- Top control of a hand pipette: turned by gloved fingers to set a volume, pressed by the thumb to start a draw.
- Datum: the flat deck of the mode wheel below it, on the common axis.
- Shaft: 6 mm, knurled, ending 7.2 mm above the deck. It sinks 0.5 mm at each press, with 4 to 5 N. Turning takes up to 12 N·mm.
- A drip collar stands 2 mm high on the deck, 12.2 mm outside and 10.2 mm inside. It must stay covered and untouched.
- Finger pads of the wheel begin at 17.2 mm diameter and rise 1 mm above the deck. The wheel turns separately.
- Drips from above, wiping with 70 % ethanol.
- 20,000 a year.

The knob must grip a plain knurled shaft, clear the wheel and shed drips. ABS, injection moulded in a two-plate tool, does this without a screw or insert.

The bore is 5.91 mm on the 6 mm shaft, so the knurl bites. A lead-in of 6.4 mm starts it straight, and the closed end sets the height: the rim stands 1 mm above the deck, and 0.5 mm remains when pressed. The 15.8 mm rim stays 0.7 mm inside the pads.

The skirt reaches 1 mm down over the drip collar, so liquid runs off outside it. The shaft's boss, 8.4 mm across, hangs free inside the collar. Between boss and skirt the knob is hollow from below, which keeps the walls even and avoids sink marks on top.

Six flutes give gloved fingers a hold. They are tilted, deepest at the top, and run out about 4 mm above the rim, which stays round.

The model, in CadQuery:

```python
"""Knob, upright. Its origin lies on the axis in the plane of the rim, 1 mm above the wheel's deck.

KNOB_Z and SHAFT_TOP are heights above the pipette's lower end; the deck lies at 222.3 there.
"""

import cadquery as cq

KNOB_Z, KNOB_H, KNOB_D, KNOB_FLUTES = 223.3, 8.7, 15.8, 6
SHAFT_D = 6
SHAFT_TOP = 229.5


def spin(*profile):
    """Revolves an outline of (r, z) about Z."""
    return cq.Workplane("XZ").polyline(profile).close().revolve(360, (0, 0), (0, 1))


r, socket, seat = KNOB_D / 2, SHAFT_TOP - KNOB_Z, SHAFT_D / 2 - 0.045

knob = spin((0, 0), (r, 0), (r - 1.3, KNOB_H), (0, KNOB_H)).edges(">Z").fillet(1.8)

flute = (
    cq.Workplane("XY")
    .cylinder(KNOB_H + 2, 0.9)
    .rotate((0, 0, 0), (0, 1, 0), -14)
    .translate((0, 0, KNOB_H / 2 + 1))
)
flutes = (
    cq.Workplane("XY")
    .polarArray(r, 90, 360, KNOB_FLUTES)
    .eachpoint(lambda loc: flute.val().moved(loc))
)

result = (
    knob.cut(flutes)
    .cut(spin((0, 0), (r - 1.1, 0), (r - 2.35, socket + 0.7), (0, socket + 0.7)))
    .union(spin((0, socket - 5.5), (4.2, socket - 5.5), (4.3, socket + 0.7), (0, socket + 0.7)))
    .cut(spin((0, socket - 5.5), (seat + 0.25, socket - 5.5), (seat, socket - 4.5), (seat, socket), (0, socket)))  # for a 6 mm knurled shaft
)
```
